- Closes an end of the sheet-metal housing over a navigation laser, on a truck's mast; both ends use the same piece.
- Datum: the middle of the housing's foot; x across, z up.
- Housing: an upturned channel of 2 mm steel, 132 wide and 48 high outside, with 4 mm outer corner radii. The piece lies against its end and is joined for good.
- Laser: its window is 64 × 18 mm with round ends, centred at z 27. Its front stands 3 mm behind the piece's inner face. It looks out over 120° across and 60° up and down, and none of that may be hidden.
- Light knocks only; indoors.
- 300 a year.

The laser's field decides the opening. With a 2 mm sheet, the outer edge lies 5 mm ahead of the laser's front. At mid-height the view has then spread to 32 + 5 × tan 60° = 40.7 mm from the middle, and upward to 9 + 5 × tan 30° = 11.9 mm. A slot of 86 × 24 mm, centred at z 27, would give 43 and 12, and so just clear in both directions. It would not clear the field's far corners, up and sideways at once: at 60° to the side, a ray 30° up rises 5 × tan 30° / cos 60° = 5.8 mm, to 14.8 mm from the middle, and such a slot would hide 2.8 mm of that, above and below. So the slot is 94 × 32 mm, centred at z 27, which leaves about 1 mm to spare in the corners; they are still to be tested with the laser. A 3 mm sheet would need a larger slot.

The outline repeats the channel's outside, 132 × 48 mm with 4 mm upper corners, so that the weld can be dressed to one smooth edge. Above the slot 5 mm of sheet is left, and 11 below.

S235 cut by laser needs no bend and no tool. The piece is symmetrical, so it fits either end and either way round.

CAD program (build123d, mm):

```python
"""Head end."""

import math
from build123d import *

HOUSING_HALF = 66
HOUSING_H = 48
HOUSING_T = 2
XZ = Plane(origin=(0, 0, 0), x_dir=(1, 0, 0), z_dir=(0, -1, 0))


def outline(plane, *corners):
    """A closed sketch through corners (u, v), or (u, v, radius) where they are rounded."""
    spots, edges, ends = [Vector(*c[:2]) for c in corners], [], []
    for k, corner in enumerate(corners):
        here = spots[k]
        back, on = (spots[k - 1] - here).normalized(), (spots[(k + 1) % len(spots)] - here).normalized()
        radius, half = corner[2] if len(corner) > 2 else 0, math.radians(back.get_angle(on)) / 2
        reach = radius / math.tan(half)
        crown = here + (back + on).normalized() * (radius / math.sin(half) - radius) if radius else None
        ends.append((here + back * reach, crown, here + on * reach))
    for (start, crown, end), following in zip(ends, ends[1:] + ends[:1]):
        if crown is not None:
            edges.append(Edge.make_three_point_arc(start, crown, end))
        if (following[0] - end).length > 1e-6:
            edges.append(Edge.make_line(end, following[0]))
    return plane * Face(Wire(edges))


def rectangle(plane, u0, u1, v0, v1, radius=0):
    return outline(plane, (u0, v0, radius), (u1, v0, radius), (u1, v1, radius), (u0, v1, radius))


def both(*corners):
    """The corners of one half, and their mirror images across u = 0."""
    return [*corners, *((-c[0], *c[1:]) for c in reversed(corners) if c[0])]


def pad(sketch, amount, way=None, mode=Mode.ADD):
    """Extrudes a sketch along way; without one, along the positive axis that it faces."""
    extrude(sketch, amount, dir=way or tuple(round(abs(v)) for v in sketch.normal_at()), mode=mode)


def window(sketch):
    """Cuts a sketch right through."""
    extrude(sketch, 2500, both=True, mode=Mode.SUBTRACT)


def slot(plane, centre, length, width):
    return rectangle(plane, centre[0] - length / 2, centre[0] + length / 2, centre[1] - width / 2, centre[1] + width / 2, min(length, width) / 2)


with BuildPart() as end:
    pad(outline(XZ, *both((HOUSING_HALF, 0), (HOUSING_HALF, HOUSING_H, 4))), HOUSING_T)
    window(slot(XZ, (0, 27), 94, 32))  # clears the corners of the laser's field

result = end.part
```
